A table above a wafer stage holds the probe card and is raised and lowered by hand, 5 mm down and 6 mm up. From the floor under the machine's front left corner, a seat ring sits in it at (202, 231): 254.4 mm across from z 252 to 266.2, and 252 mm across below that, down to z 241. Three lift screws at (40, 106), (40, 356) and (495, 231) carry the table on 608 bearings (22 x 7 mm) at z 255.5, and the belts that tie the screws run between z 240 and 254. The table also carries two idlers for the belts, at (295, 394) and (73, 139), each on an M4 screw; round a pulley a belt is 16.2 mm across. Round each screw a guide sleeve, 57 mm across up to z 240, hangs from the table and slides on a fixed post. Its four 7 mm pillars stand on a 42 mm circle and reach up to z 256, where M3 screws from above hold them. On top, M3 threads 135.5 mm from the ring's centre take three clamps and an earth stud, and M2.5 threads take two wear plates and a dial's index. Card, holder and inkers weigh 50 N. A 100 mm wafer is laid by hand on a chuck at (402, 158), z 209, and needs open room above it. The microscope column begins at y 502. We make 150 a year.

The table must be stiff but light enough to wind up by hand, so I sand cast it hollow in A356. It is 519 x 363 mm and 32 mm high. A 9 mm skin lies on top, with a 7 mm rim and a wall round the ring's bore, and the belts run in the hollow. The casting lies top down in the mould, and the hollow has 2° of draft. The outer sides are drawn upright, so the pattern gives them the same draft and at least 2 mm of stock, and the top 2 mm.

One belt would rub on a plain round wall at the ring's bore. From the screw at (40, 356) to the idler at (73, 139) its back runs 133.5 mm from the bore's centre, and such a wall reaches out to 133.6 mm; tightening brings the belt up to 1.3 mm closer. So a flat is milled on the wall from below at (73, 212), parallel to the belt, 130.5 mm from the bore's centre and up to z 254. That gives the belt 3 mm and leaves 3.2 mm of wall. At the flat's end toward the idler, tightening brings the belt up to 1.6 mm closer, which still leaves it 1.4 mm.

The front right corner is cut away to within 40 mm of the loading centre. The wafer still reaches about 10 mm under the edge, so a cone is hollowed out there up to z 253. Even with the table fully lowered, that leaves about 34 mm above the wafer's edge for fingers and tweezers.

Bosses at the three screws come down to z 254. Each is bored 22 mm for its bearing, over a thin lip. A round seat in the top, 56 mm across and 5 mm deep, takes a cap that rests on the bearing and so carries the table.

The ring rests on a ledge 1 mm wide at z 252. Top, outer sides, bores, seats and the belt's flat are milled in two set-ups after stress relief, and all but the bores and seats is painted.

CAD program (FreeCAD, mm):

```python
"""Platen."""

import FreeCAD as App
import Part
from FreeCAD import Vector
from math import acos, atan2, cos, degrees, dist, radians, sin, tan


def polar(radius, *angles, about=(0, 0)):
    return [(about[0] + radius * cos(radians(a)), about[1] + radius * sin(radians(a))) for a in angles]


def slope(angle):
    return tan(radians(angle))


CLEAR = {2.5: 2.9, 3: 3.4, 4: 4.5, 5: 5.5, 6: 6.6, 8: 9}
DRAFT = 2
CAST_R = 3
SMALL_BEARING = (8, 12.5, 22, 7)
BEARING_LIP = 18
DEPTH = 622
BORE_AT = (202, 231)
RING_D = 254.5
RING_SKIRT = 252
PLATEN_BOTTOM, WING_BOTTOM, PLATEN_BOSS, PLATEN_SKIN, PLATEN_TOP = 234, 241, 254, 257, 266
PLATEN = [(7, 50), (294, 50), (380, 198), (526, 198), (526, 413), (7, 413)]
PLATEN_RIM, WING_X, RING_STEP = 7, 400, 252
POSTS = [(40, 106), (40, 356), (495, 231)]
PILLAR_SEAT = 2
CAP_D, CAP_T, CAP_SCREWS = 52, 5, polar(21, 45, 135, 225, 315)
CAP_SEAT, SKIRT_ROOM = CAP_D + 4, RING_SKIRT + 0.4
SLEEVE_D = 57
PILLAR_D = 7
LIFT_BEARING_Z = 255.5
LONG_SPAN = 258  # two equal belts pass behind the bore by way of a jack pulley
JACK = polar(LONG_SPAN, degrees(atan2(POSTS[2][1] - POSTS[1][1], POSTS[2][0] - POSTS[1][0]) + acos(dist(*POSTS[1:]) / 2 / LONG_SPAN)), about=POSTS[1])[0]
SIDE_SPAN, TENSIONER_ANGLE = dist(*POSTS[:2]), 45  # a third belt of that length joins the left posts, round a tensioner
TENSIONER = polar(2 * LONG_SPAN * (LONG_SPAN - SIDE_SPAN) / (2 * LONG_SPAN - SIDE_SPAN * (1 + sin(radians(TENSIONER_ANGLE)))), TENSIONER_ANGLE, about=POSTS[0])[0]
IDLERS = [JACK, TENSIONER]
IDLER_BOSS = 18
JACK_SCREW = 4
FLAT_R, FLAT_L, FLAT_W = 130.5, 66, 10  # the belt's flat: distance from the bore's centre, length and width of the cut
INDEX_ANGLE, INDEX_R = 155, 33
CLAMP_R, CLAMP_ANGLES, STUD_ANGLE = 135.5, (30, 150, 270), 330
RIGHT_PLATES = [(281, 63), (281, 403.5)]
WEAR_HOLES = [(-17, 0), (9, 0)]
PROBE_TRAVEL = 146
LOAD_TRAVEL = 127
X_ENDS = (BORE_AT[0] - PROBE_TRAVEL / 2, BORE_AT[0] + PROBE_TRAVEL / 2 + LOAD_TRAVEL)
Y_ENDS = (BORE_AT[1] - PROBE_TRAVEL / 2, BORE_AT[1] + PROBE_TRAVEL / 2)


def rounded(points, radii, z, inset=0, draft=0):
    """Wire round a counterclockwise polygon, set in and rounded, then drawn in further by the draft."""
    corners = [Vector(x, y, z) for x, y in points]
    up = Vector(0, 0, 1)
    arcs = []
    for i, (corner, r) in enumerate(zip(corners, radii)):
        before = up.cross((corner - corners[i - 1]).normalize())
        after = up.cross((corners[(i + 1) % len(corners)] - corner).normalize())
        side = 1 if before.cross(after).z > 0 else -1  # -1 at an inner corner
        centre = corner + (before + after) * ((inset + side * r) / (1 + before.dot(after)))
        reach = side * r - draft
        middle = (before + after).normalize()
        arcs.append([centre - n * reach for n in (before, middle, after)])
    edges = []
    for i, arc in enumerate(arcs):
        edges.append(Part.LineSegment(arcs[i - 1][2], arc[0]).toShape())
        edges.append(Part.Arc(*arc).toShape())
    return Part.Wire(edges)


def bores(points, d, start, end):
    return [Part.makeCylinder(d / 2, end - start, Vector(x, y, start)) for x, y in points]


def cast_bosses(points, d, floor, top):
    """Round bosses of that size at their foot, with draft and a fillet; they hang down."""
    under = floor + 1
    foot = Vector(d / 2, 0, floor)
    tangent = CAST_R * slope((90 - DRAFT) / 2)
    centre = foot + Vector(tangent, 0, -CAST_R)
    arc_start = foot + Vector(tangent, 0, 0)
    arc_end = foot - Vector(sin(radians(DRAFT)), 0, cos(radians(DRAFT))) * tangent
    arc_middle = centre + (foot - centre).normalize() * CAST_R
    sides = Part.makePolygon([
        arc_end,
        Vector(d / 2 - (floor - top) * slope(DRAFT), 0, top),
        Vector(0, 0, top),
        Vector(0, 0, under),
        Vector(d / 2 + CAST_R + 1, 0, under),
        Vector(d / 2 + CAST_R + 1, 0, floor),
        arc_start,
    ])
    half = Part.Face(Part.Wire(sides.Edges + [Part.Arc(arc_start, arc_middle, arc_end).toShape()]))
    boss = half.revolve(Vector(0, 0, 0), Vector(0, 0, 1), 360)
    return [boss.translated(Vector(x, y, 0)) for x, y in points]


def shifted(points, *offsets):
    return [(u + du, v + dv) for du, dv in offsets for u, v in points]


def fillet_top(shape, z, r):
    return shape.makeFillet(r, [e for e in shape.Edges if e.CenterOfMass.z > z - 0.01])


def platen_underside():
    """What the mould hollows out under the platen."""
    low = PLATEN_BOTTOM - 1
    radii = [8] * len(PLATEN)
    mouth = rounded(PLATEN, radii, low, PLATEN_RIM)
    ceiling = rounded(PLATEN, radii, PLATEN_SKIN, PLATEN_RIM, (PLATEN_SKIN - low) * slope(DRAFT))
    hollow = fillet_top(Part.makeLoft([mouth, ceiling], True, True), PLATEN_SKIN, CAST_R)
    hollow = hollow.cut(cast_bosses([BORE_AT], RING_D + 13, PLATEN_SKIN, WING_BOTTOM))
    hollow = hollow.cut(cast_bosses(POSTS, CAP_D + 2, PLATEN_SKIN, PLATEN_BOSS) + cast_bosses(IDLERS, IDLER_BOSS, PLATEN_SKIN, PLATEN_BOSS))
    wing = [(WING_X - 8, low), (PLATEN[3][0] + 20, low), (PLATEN[3][0] + 20, WING_BOTTOM), (WING_X, WING_BOTTOM)]
    wing = Part.Face(Part.makePolygon([Vector(x, 0, z) for x, z in wing + wing[:1]])).extrude(Vector(0, DEPTH, 0))
    # Relief over the loading place
    relief = Part.makeCone(164 / 2, 84 / 2, PLATEN_BOSS - 1 - low, Vector(X_ENDS[1], Y_ENDS[0], low))
    return hollow.fuse(wing).fuse(relief).removeSplitter()


def belt_flat():
    """What is milled off the wall round the bore, so that the belt to the tensioner clears it."""
    along = Vector(TENSIONER[0] - POSTS[1][0], TENSIONER[1] - POSTS[1][1], 0).normalize()
    out = along.cross(Vector(0, 0, 1))
    middle = Vector(*BORE_AT, PLATEN_BOTTOM) + out * FLAT_R
    points = [middle + out * u + along * v for u, v in ((0, -FLAT_L / 2), (FLAT_W, -FLAT_L / 2), (FLAT_W, FLAT_L / 2), (0, FLAT_L / 2))]
    return Part.Face(Part.makePolygon(points + points[:1])).extrude(Vector(0, 0, PLATEN_BOSS - PLATEN_BOTTOM))


platen = Part.Face(rounded(PLATEN, [2, 2, 30, 2, 2, 2], PLATEN_BOTTOM)).extrude(Vector(0, 0, PLATEN_TOP - PLATEN_BOTTOM))
platen = fillet_top(platen, PLATEN_TOP, 1)
platen = platen.cut(platen_underside())
# Seats of sleeves, caps and lift bearings
platen = platen.cut(bores(POSTS[:2], SLEEVE_D + 1, PLATEN_BOTTOM, WING_BOTTOM))
platen = platen.cut(bores(POSTS, CAP_D + 3, PLATEN_BOTTOM, PLATEN_BOSS))
platen = platen.cut(bores(POSTS, CAP_SEAT, PLATEN_TOP - CAP_T, PLATEN_TOP))
platen = platen.cut(bores(POSTS, SMALL_BEARING[2], LIFT_BEARING_Z, PLATEN_TOP))
platen = platen.cut(bores(POSTS, BEARING_LIP, PLATEN_BOSS, PLATEN_TOP))
platen = platen.cut(bores(shifted(CAP_SCREWS, *POSTS), CLEAR[3], PLATEN_BOSS, PLATEN_TOP))
platen = platen.cut(bores(shifted(CAP_SCREWS, *POSTS), PILLAR_D, PLATEN_BOSS, PLATEN_BOSS + PILLAR_SEAT))
# Seat of the ring
platen = platen.cut(bores([BORE_AT], SKIRT_ROOM, PLATEN_BOTTOM, PLATEN_TOP))
platen = platen.cut(bores([BORE_AT], RING_D, RING_STEP, PLATEN_TOP))
platen = platen.cut(belt_flat())
# Tapped holes
platen = platen.cut(bores(IDLERS, JACK_SCREW, PLATEN_BOSS, PLATEN_BOSS + 9.5))
platen = platen.cut(bores(polar(CLAMP_R, *CLAMP_ANGLES, STUD_ANGLE, about=BORE_AT), 3, PLATEN_TOP - 7.2, PLATEN_TOP))
platen = platen.cut(bores(shifted(WEAR_HOLES, *RIGHT_PLATES) + polar(INDEX_R, INDEX_ANGLE, about=POSTS[2]), 2.5, PLATEN_TOP - 7, PLATEN_TOP))

result = platen.removeSplitter()
Part.show(result)
```
